Please design the vessel of a reusable 1000 ml laboratory bottle; we need 500,000 a year. It is transparent, reads every 100 ml to at least 800, and has 100 ml of air space. Body 101 mm across, rim at most 250 mm up, under 580 g. It sees 121 °C steam and 80 K shocks, and empties by 140° of tilt.

Neck, with depths from the rim:
- GL45 thread, 4 mm pitch, major 45, minor 42.2; nothing wider down to 24. The cap's thread reaches to 16.
- The cap plugs a 30 mm bore. Its seat, 34.2 to 35.8 mm across, presses on the rim with up to 200 N.
- A snap-on drip ring has a 38.9 mm bore and three catches 38.0 mm across at 1.4. Its underside is at 2.8 and needs 0.4 free below. Its 45° inner cone runs from 38.9 mm at 0.3 to 38.0 mm at 0.15 above the rim.

The shock decides the material. Borosilicate 3.3 sees about 21 MPa at 80 K, a third of what soda-lime would. The volume calls for pressing and blowing in an iron mould, so corners are round and the body wall is 3 mm, about 2.5 on the cone.

The 95 mm bore gives 14.1 mm per 100 ml. Nine printed ticks, up to 900 ml, fit on the straight wall. The cone stands 33.5° from the axis, so the bottle empties at 124°. With the rim at 225 mm it holds about 1,180 ml brimful.

The thread runs from 4 to 18 mm below the rim, which gives the cap 12 mm of overlap. A 2 mm inner round leads the plug in and leaves the rim flat from 34 to 37.8 mm. For the ring there is a 39 mm bead over a 37.8 mm groove, with a ledge at 3.2.

One miss: the neck outgrows the thread from 23.8 mm down, not 24.

The model, in CadQuery:

```python
"""Bottle; Z = 0 is the bench and Z points up, so a depth below the rim is RIM_Z less the height."""

from math import hypot, pi, radians, tan
import cadquery as cq

THREAD_R = 45 / 2
BODY_R, RIM_Z = 101 / 2, 225
WALL, BASE_WALL = 3, 5
STAND_R, STAND_WIDTH = 42, 6
PUSH_UP = 2.5  # concave base
HEEL_R, HEEL_Z, SWEEP_Z = 48.5, 4.5, 18
SHOULDER_Z, SHOULDER_BLEND = 144.5, 45
RIDGE_R, RIDGE_Z, RIDGE_H = 45, 156, 1.4  # faint ring round the shoulder
CONE_R, CONE_Z, CONE_ANGLE = 43.4, 158.2, 33.5
NECK_R, NECK_BLEND = 22, 15
BEAD_R, BEAD_Z, BEAD_UNDER = 25.6, 198.7, 2  # corner of the neck bead, before it is rounded
CORE_R, CORE_Z = 21.1, 204.5  # GL45 minor diameter of 42.2
NECK_CLEAR = 24  # GL45: no wider than the thread for so far below the rim
BORE_R, MOUTH_ROUND = 30 / 2, 2  # GL45 bore
THREAD_FROM, THREAD_TO = 207, 221
SEAT_R, SEAT_Z, RIM_ROUND = 19.5, 224.1, 0.6  # bead for the pouring ring
GROOVE_DEPTH, GROOVE_SLOPE, LEDGE_Z = 0.6, 0.8, 221.8  # groove under it; slope of its roof, radius over height
STIPPLES, STIPPLE_H, STIPPLE_ROUND = 3, 0.35, 1.1  # stipple as rounded rings, since the mould forms only round shapes
TICKS, TICK_ML = 9, 100
TICK_ANGLE, TICK_ARC = 36, 30
TICK_WIDTH, TICK_DEPTH = 0.8, 0.12  # enamel, screen-printed on the unbroken wall; only drawn as engraved
SLOPE = tan(radians(CONE_ANGLE))
ROOM_R, ROOM_Z = BODY_R - WALL, SHOULDER_Z + WALL
MOUTH_R = BORE_R + MOUTH_ROUND + 0.5
GROOVE_R = SEAT_R - GROOVE_DEPTH
HALF_WAVE = STAND_WIDTH / STIPPLES / 2
CREST_Z = STIPPLE_ROUND * (1 - hypot(1, STIPPLE_H / HALF_WAVE))
STIPPLE = [(STAND_R - STAND_WIDTH + n * HALF_WAVE, CREST_Z + n % 2 * STIPPLE_H, STIPPLE_ROUND) for n in range(-1, 2 * STIPPLES + 1)]
BOTTLE_OUTSIDE = [
    (0, PUSH_UP), (STAND_R / 3, PUSH_UP, 100), *STIPPLE,  # base
    (HEEL_R, HEEL_Z, 4), (BODY_R, SWEEP_Z, 35),  # heel
    (BODY_R, SHOULDER_Z, SHOULDER_BLEND), (RIDGE_R, RIDGE_Z, 1), (RIDGE_R, RIDGE_Z + RIDGE_H, 1),  # shoulder
    (CONE_R, CONE_Z, 1), (NECK_R, CONE_Z + (CONE_R - NECK_R) / SLOPE, NECK_BLEND),  # cone
    (NECK_R, BEAD_Z - BEAD_UNDER, 0.8), (BEAD_R, BEAD_Z, 1.5),  # neck bead
    (THREAD_R, RIM_Z - NECK_CLEAR, 3), (CORE_R, CORE_Z, 2),
    (CORE_R, THREAD_FROM - 1, 0.6), (THREAD_R, THREAD_FROM), (THREAD_R, THREAD_TO), (CORE_R, LEDGE_Z),  # thread
    (GROOVE_R, LEDGE_Z, 0.6), (GROOVE_R, SEAT_Z - GROOVE_DEPTH / GROOVE_SLOPE, 0.8), (SEAT_R, SEAT_Z, 0.5),  # ring seat
    (SEAT_R, RIM_Z, RIM_ROUND), (0, RIM_Z),  # rim
]
BOTTLE_ROOM = [
    (0, PUSH_UP + BASE_WALL), (STAND_R / 3, PUSH_UP + BASE_WALL, 100),  # floor
    (HEEL_R - WALL, BASE_WALL, 7), (ROOM_R, SWEEP_Z, 30),  # heel
    (ROOM_R, ROOM_Z, SHOULDER_BLEND), (BORE_R, ROOM_Z + (ROOM_R - BORE_R) / SLOPE, 40),  # shoulder
    (BORE_R, RIM_Z, MOUTH_ROUND), (MOUTH_R, RIM_Z), (MOUTH_R, RIM_Z + 1), (0, RIM_Z + 1),  # mouth
]


def turned(corners):
    """The solid that a half section sweeps about Z."""
    points = [corner[:2] for corner in corners]
    section = cq.Sketch().polygon(points + points[:1])
    for r, z, radius in (corner for corner in corners if len(corner) == 3):
        section = section.reset().vertices(cq.selectors.NearestToPointSelector((r, z, 0))).fillet(radius)
    return cq.Workplane("XZ").placeSketch(section.reset()).revolve(360, (0, 0, 0), (0, 1, 0))


def tick_heights():
    """The level of each further 100 ml, from the inside shape."""
    level = RIM_Z / 2
    below = cq.Workplane("XY").box(2 * BODY_R, 2 * BODY_R, level, centered=(True, True, False))
    held = turned(BOTTLE_ROOM).intersect(below).val().Volume()
    return [round(level + (n * TICK_ML * 1000 - held) / (pi * ROOM_R**2), 1) for n in range(1, TICKS + 1)]


heights = tick_heights()
tick_r = TICK_WIDTH**2 / (8 * TICK_DEPTH) + TICK_DEPTH / 2

# Ticks
ticks = (
    cq.Workplane("XZ")
    .pushPoints([(BODY_R - TICK_DEPTH + tick_r, z) for z in heights])
    .circle(tick_r)
    .revolve(TICK_ARC, (0, 0, 0), (0, 1, 0))
    .rotate((0, 0, 0), (0, 0, 1), TICK_ANGLE - TICK_ARC / 2 - 90)
)

bottle = (
    turned(BOTTLE_OUTSIDE)
    .rotate((0, 0, 0), (0, 0, 1), TICK_ANGLE - 90)
    .cut(turned(BOTTLE_ROOM))
    .cut(ticks)
)

result = bottle
```
